A plate reader's drawer needs a carrier that holds the microplate over a fixed read head and outside the housing. From the plate nest's centre, x is the way out, y back, z up from the underside (mm).

- Plate: 127.76 x 85.48 x 14.35, corner radius 3, loaded from above. A gripper takes its long sides. Well centres cover 103.5 x 67.5 and are read from both sides.
- Rail block under the carrier: 45.4 x 27, centre (−112,93), M3 threads 20 x 20. Lead nut: (−112,66), threads 17 apart along y.
- A 6 thick sprung lever pushes the plate's front left corner toward the right and back. M3 pivot (−93.1,−15.3); M3 spring anchor (−129.1,6.6).
- M5 transport screw passes at (−127.5,58.5).
- Chamber opening: y ±58, z −1.5 to 28.5. Read head's top: z −1.
- 5 N pressed at the plate's far end.
- 50 °C, spills, 70% ethanol, little stray light.
- 600 yearly.

The carrier must locate a plate closely, leave it open above and below, and reach out from a rail at one corner. I mill it from aluminium plate in one set-up, so nest and mounting holes keep their positions, and anodise it black against stray light.

The nest is 128.4 x 86.2 mm, giving 0.64 and 0.72 mm of play, which the lever takes up against the right and back walls. The plate rests on ledges about 4 mm wide round a 120 x 78 mm opening, which leaves every well centre clear.

The cutter leaves 3.5 mm corners, too large for the plate's 3 mm ones, so the nest's corners are relieved. A 1 mm chamfer guides the plate in.

The frame is 13 mm high, but its long sides drop to 10 mm for 80 mm. That bares 8.35 mm of the plate for the gripper. If the back rail alone carries the load there, it sees 5 N x 104 mm / 128 mm³ = 4 MPa.

CAD program (build123d, mm):

```python
"""Carrier."""

from collections import namedtuple
from build123d import *

ADD = Mode.ADD
CUT = Mode.SUBTRACT
UP = (0, 0, 1)
DOWN = (0, 0, -1)
ON_BASE = (Align.CENTER, Align.CENTER, Align.MIN)
PITCH = {3: 0.5, 4: 0.7, 5: 0.8, 9: 1}
CLEAR = 3.4
Bore = namedtuple("Bore", "at along d depth kind")  # kind: drill, ream, tap (all through); flat, seat (bored), blind (tapped); thread (in a bore)


def grid(x, y, dx, dy): return sorted({(x + i * dx / 2, y + j * dy / 2) for i in (-1, 1) for j in (-1, 1)})


def level(points, z): return [(x, y, z) for x, y in points]


def moved(place, points): return [tuple((place * Pos(p)).position)[:len(p)] for p in points]


def bores(points, along, d, depth, kind="drill"): return [Bore(p, along, d, depth, kind) for p in points]


def facing(point, way): return Location(Plane(point, z_dir=way))


PLATE = (127.76, 85.48, 14.35)
PLATE_R = 3
BLOCK_L = 45.4
BLOCK_W = 27
SPOT_FACE = (6.5, 1)
X_RAIL_AT = (-40, 93)
X_BLOCK_X = -112
X_MOTOR_AT = (-216, 66)
NUT_HOLES = 17
LOCK_AT = (-127.5, 58.5)
LOCK_HOLE = 5.5
NEST, OPENING, LEDGE_H, TAIL_H, FRAME_X, FRAME_Y, FRAME_H, LEAD_IN, GRIP_W, MILL_R = (128.4, 86.2), (120, 78), 4, 10, 71, 50, 13, 1, 80, 3.5
TAIL = (X_BLOCK_X - BLOCK_L / 2, X_BLOCK_X + BLOCK_L / 2, X_RAIL_AT[1] + BLOCK_W / 2)  # left, right, back
CARRIER_OUTLINE = [(FRAME_X, -FRAME_Y), (FRAME_X, FRAME_Y), (TAIL[1] + 6, FRAME_Y), (TAIL[1], FRAME_Y + 6), (TAIL[1], TAIL[2]), (TAIL[0], TAIL[2]),
                   (TAIL[0], 0), (-100, -24), (-FRAME_X, -24), (-FRAME_X, -FRAME_Y)]
PUSHER_ARM = 40
PUSHER_FACE = 3
PUSHER_TAIL = (-15.5, 15.5)
PUSHER = (Pos(NEST[0] / 2 - PLATE[0] + PLATE_R, NEST[1] / 2 - PLATE[1] + PLATE_R, LEDGE_H) * Rot(0, 0, -45)
          * Pos(-PUSHER_ARM, -PLATE_R - PUSHER_FACE))
PIVOT_AT, PUSHER_HOOK = moved(PUSHER, [(0, 0), PUSHER_TAIL])
SPRING_SPAN = 36
PUSHER_ROOM = [(-106, -56), (-50, -56), (-50, -31), (-72, -31), (-72, -16), (-82, -6), (-82, 16), (-106, 16)]
CARRIER_HOOK = (PUSHER_HOOK[0] - SPRING_SPAN, PUSHER_HOOK[1])
CARRIER_SCREWS = grid(X_BLOCK_X, X_RAIL_AT[1], 20, 20) + grid(X_BLOCK_X, X_MOTOR_AT[1], 0, NUT_HOLES)
CARRIER_HOLES = (bores(level(CARRIER_SCREWS, TAIL_H), DOWN, CLEAR, TAIL_H) + bores(level(CARRIER_SCREWS, TAIL_H), DOWN, *SPOT_FACE, "flat")
                 + bores(level([CARRIER_HOOK], TAIL_H), DOWN, 3, TAIL_H, "tap") + bores(level([PIVOT_AT], LEDGE_H), DOWN, 3, LEDGE_H, "tap")
                 + bores([(*LOCK_AT, TAIL_H)], DOWN, LOCK_HOLE, TAIL_H) + bores([(-54, 47, FRAME_H)], DOWN, 2.5, 1, "flat"))  # the dimple marks A1


def block(x0, x1, y0, y1, z0, z1, mode=ADD, r=0, taper=0, plane=Plane.XY):
    """A rectangle drawn at z0 and extruded to z1."""
    with BuildSketch(plane.offset(z0)) as plan:
        with Locations(((x0 + x1) / 2, (y0 + y1) / 2)):
            RectangleRounded(x1 - x0, y1 - y0, r) if r else Rectangle(x1 - x0, y1 - y0)
    extrude(plan.sketch, z1 - z0, taper=taper, mode=mode)


def pad(size, z0, z1, mode=ADD, at=(0, 0), **shape):
    block(at[0] - size[0] / 2, at[0] + size[0] / 2, at[1] - size[1] / 2, at[1] + size[1] / 2, z0, z1, mode, **shape)


def prism(outline, z0, z1, mode=ADD, r=0, taper=0, plane=Plane.XY):
    with BuildSketch(plane.offset(z0)) as plan:
        Polygon(*outline, align=None)
        if r:
            fillet(plan.vertices(), r)
    extrude(plan.sketch, z1 - z0, dir=plane.z_dir, taper=taper, mode=mode)


def drill(holes):
    for d, depth, kind in dict.fromkeys(h[2:] for h in holes):
        with Locations(*[facing(h.at, h.along) for h in holes if h[2:] == (d, depth, kind)]):
            Cylinder(d / 2, depth, align=ON_BASE, mode=CUT)
            if kind == "blind":
                Cylinder((d - PITCH[d]) / 2, depth + 2.5, align=ON_BASE, mode=CUT)


def nest_plan():
    """The plate's nest with its relieved corners, and the room of the pusher."""
    with BuildSketch() as plan:
        Polygon(*PUSHER_ROOM, align=None)
        fillet(plan.vertices(), MILL_R)
        Rectangle(*NEST)
        with GridLocations(NEST[0] - 4.4, NEST[1] - 4.4, 2, 2):
            Circle(MILL_R)
    return plan.sketch


with BuildPart() as carrier:
    prism(CARRIER_OUTLINE, 0, FRAME_H, r=MILL_R)
    block(TAIL[0] - 1, -FRAME_X, -FRAME_Y, TAIL[2] + 1, TAIL_H, FRAME_H, CUT)
    pad((GRIP_W, 2 * FRAME_Y + 2), TAIL_H, FRAME_H, CUT)
    extrude(nest_plan().moved(Pos(0, 0, LEDGE_H)), FRAME_H, dir=UP, mode=CUT)
    pad(NEST, FRAME_H - LEAD_IN, FRAME_H, CUT, r=1, taper=-45)
    pad(OPENING, 0, LEDGE_H, CUT, r=6)
    drill(CARRIER_HOLES)

result = carrier.part
```
